Where the lift-out dust bin of a robot vacuum stands on the suction nozzle, air must not leak in.

- Nozzle: an opening of 62 x 11.6 mm in a flat ABS face, with at least 4 mm of flat land all round.
- Bin: its flat underside comes to rest 2.65 mm above that face, with an opening of the same size above the nozzle's. Along the front, one of the long sides, the underside ends 1.6 mm past the opening; on the other three sides it covers the land.
- The bin is set down from above and lifted out every few days, for years.
- A light lid presses the bin down, so the joint may push back with 4 N at most.
- Suction is below 600 Pa. Dust, hair and sand pass through the opening and must not catch on the edge.
- The joint stays with the robot, not the bin. 60,000 a year.

The bin stops 2.65 mm above the nozzle, so the seal has to be thicker than that and very soft. I take foam 4 mm thick. The bin squeezes it by a third, which allows for the tolerances of two mouldings and for some set over the years.

At that squeeze soft foam presses with about 4 kPa. The ring covers some 640 mm², but along the front the bin presses only the inner 1.6 mm of the web, which leaves some 480 mm². So it pushes back with 1.9 N, within what the lid can hold, while 4 kPa is well above the suction, on that narrow strip too.

The web is 4 mm wide, as wide as the foam is thick, so it doesn't tip over when the bin comes down, and it just fills the land. The outside is 70 x 19.6 mm. The opening matches the nozzle's 62 x 11.6 mm, with corners of 1 mm, so no ledge stands in the dust's way.

It is die-cut from self-adhesive foam and stuck to the nozzle.

The model, in build123d:

```python
"""Nozzle gasket."""

from functools import cache
from build123d import *

DRAFT = 0.6
SLOT_X = 31
SLOT_Y0 = -21.6
SLOT_Y1 = -10
NOZZLE_FOAM = 4


def poly(*corners):
    """A polygon; a third number at a corner is its radius."""
    points = [c[:2] for c in corners]
    if sum(a[0] * b[1] - a[1] * b[0] for a, b in zip(points, points[1:] + points[:1])) < 0:
        points.reverse()
    with BuildSketch() as sketch:
        Polygon(*points, align=None)
        for x, y, radius in (c for c in corners if len(c) > 2 and c[2]):
            fillet(sketch.vertices().sort_by_distance((x, y, 0))[0], radius)
    return sketch.sketch


def rect(x0, x1, y0, y1, r=0):
    return poly((x0, y0, r), (x1, y0, r), (x1, y1, r), (x0, y1, r))


def prism(outline, z0, z1, draft=DRAFT, on=Plane.XY):
    """The outline at z0, extruded to z1 and narrowing by the draft, on one plane or on each of a list."""
    way, solids = Vector(0, 0, z1 - z0), []
    for face in outline.faces():
        solid = Solid.extrude(face.moved(Location((0, 0, z0))), way)
        if draft:
            sides = [f for f in solid.faces() if abs(f.normal_at().Z) < 0.01]
            solid = solid.draft(sides, Plane((0, 0, z0), z_dir=way), draft)
        solids += [solid.moved(plane.location) for plane in (on if isinstance(on, list) else [on])]
    return solids


def pad(outline, z0, z1, draft=DRAFT, on=Plane.XY):
    add(prism(outline, z0, z1, draft, on))


@cache
def make_gasket(width, height, foam):  # its web is as wide as the foam is thick
    with BuildPart() as gasket:
        pad(rect(-width / 2 - foam, width / 2 + foam, -height / 2 - foam, height / 2 + foam, foam) - rect(-width / 2, width / 2, -height / 2, height / 2, 1), 0, foam, 0)
    return gasket.part


result = make_gasket(2 * SLOT_X, SLOT_Y1 - SLOT_Y0, NOZZLE_FOAM)
```
